Each casting station weighs 2.2 t and stands on four welded pads that nobody can machine. If the bolts pull it down on uneven pads, its bed twists and the dies no longer meet. We level the station above the pads and measure; the gap comes out between 7 and 13 mm and may slope. Fill it.

A pad is 200 x 140 mm. From its centre, two M24 bolts stand at ±65 mm along the long side, passing 26 mm holes in the station's foot. In the centre is a 36 mm pocket; at two of the four feet a 25 mm dowel is set there in resin. Forty pieces a year.

A stack of standard shims can match a height but not a slope, and it is springy under a bolt. One solid piece per foot is faced to the gap and slope measured at its own pad.

The blank is S235 plate, thicker than the gap, with the pad's outline of 200 x 140 mm and 10 mm corners, so the whole seat bears. It is drawn at the nominal 10 mm. Milling both sides removes the rolled skin and leaves two flat faces at the wanted angle.

Two 26 mm holes repeat those in the foot, so the station can still be shifted into line. The 36 mm centre hole continues the pad's pocket and leaves room round the dowel. All four feet get it, though only two have dowels: one pattern then fits everywhere.

The model, in FreeCAD:

```python
"""Foot shim."""

import FreeCAD as App
import Part
from FreeCAD import Vector

DOWEL_POCKET_D = 36
PAD, PAD_R, FOOT_SHIM_T = (200, 140, 50), 10, 10
FOOT_BOLT_PITCH = 130
FOOT_HOLE = 26


def foot_shim_blank(low, high):
    height = high - low
    blank = Part.makeBox(PAD[0], PAD[1], height, Vector(-PAD[0] / 2, -PAD[1] / 2, low))
    corners = [e for e in blank.Edges if e.BoundBox.ZLength > height / 2]
    blank = blank.makeFillet(PAD_R, corners)
    holes = [Part.makeCylinder(DOWEL_POCKET_D / 2, height + 2, Vector(0, 0, low - 1))]
    for x in (-FOOT_BOLT_PITCH / 2, FOOT_BOLT_PITCH / 2):
        holes.append(Part.makeCylinder(FOOT_HOLE / 2, height + 2, Vector(x, 0, low - 1)))
    return blank.cut(holes)


def make_foot_shim():  # each is faced to the gap measured under the levelled station, 7 to 13, so that the bolts don't twist the bed
    return foot_shim_blank(0, FOOT_SHIM_T)


result = make_foot_shim()
Part.show(result)
```
